This part holds up the post of a parking cradle, on which the wrist of a robot arm lies when not in use. Datum: bench surface, with y = 0 at the back face of the post and x = 0 at its middle. The post is 12 wide and 10 thick, stands in front of y = 0, and its lower end is 12 above the bench. It has M4 threads in its back face at heights 19 and 58.

The bench has four M4 threads, 10 deep, at x = ±24, y = −47 and +15. The wrist with a tool puts up to 40 N straight down on the cradle, 138 above the bench at y = +9. Keep within x = ±36, y = −65 to +30, and below 90 high. Indoor use. We need two a year, and all screws must be reachable with the post in place.

Two flat faces at right angles are all this needs: one on the bench, one behind the post. At two a year I mill it from a block of 6061-T6, which keeps the faces square without a weld to straighten.

The web stands from y = 0 to 8, so the load at y = 9 comes down almost over it. At the upper post hole the web is 25 wide, and 40 N × 5 mm bends it with about 1 MPa. It is 54 wide for the first 23 mm, then tapers to 15 at 70 high, 12 above the upper screw.

The foot is 64 × 78 and 10 thick. It runs 56 forward under the post and 22 back. The M4 heads sit in 8 mm counterbores, 4 deep. The rear ones clear the back of the web by 3 mm, so a driver goes straight down.

The part in CadQuery (millimetres):

```python
"""Cradle gusset."""

import cadquery as cq

CLEAR = {1.6: 1.8, 2: 2.4, 2.5: 2.9, 3: 3.4, 4: 4.5, 5: 5.5, 6: 6.6, 8: 9}  # ISO 273 medium
HEAD = {1.6: 3, 2: 3.8, 2.5: 4.5, 3: 5.5, 4: 7, 5: 8.5, 6: 10, 8: 13}  # ISO 4762

foot_w, front, back, foot_t = 64, 56, 22, 10
w, knee, top_w, h, t = 54, 23, 15, 70, 8
bolt_x, bolt_y = 24, (-47, 15)
post_bolts = (19, 58)

GUSSET_BOLTS = [(side * bolt_x, y) for side in (-1, 1) for y in bolt_y]
gusset_web = [(-w / 2, 0), (w / 2, 0), (w / 2, knee), (top_w / 2, h), (-top_w / 2, h), (-w / 2, knee)]

foot = (
    cq.Workplane("XY", origin=(0, -front, 0))
    .box(foot_w, front + back, foot_t, centered=(True, False, False))
    .faces(">Z")
    .workplane(origin=(0, 0, 0))
    .pushPoints(GUSSET_BOLTS)
    .cboreHole(CLEAR[4], HEAD[4] + 1, 4)
)

web = (
    cq.Workplane("XZ")
    .polyline(gusset_web)
    .close()
    .pushPoints([(0, z) for z in post_bolts])
    .circle(CLEAR[4] / 2)
    .extrude(-t)
)

result = foot.union(web)
```
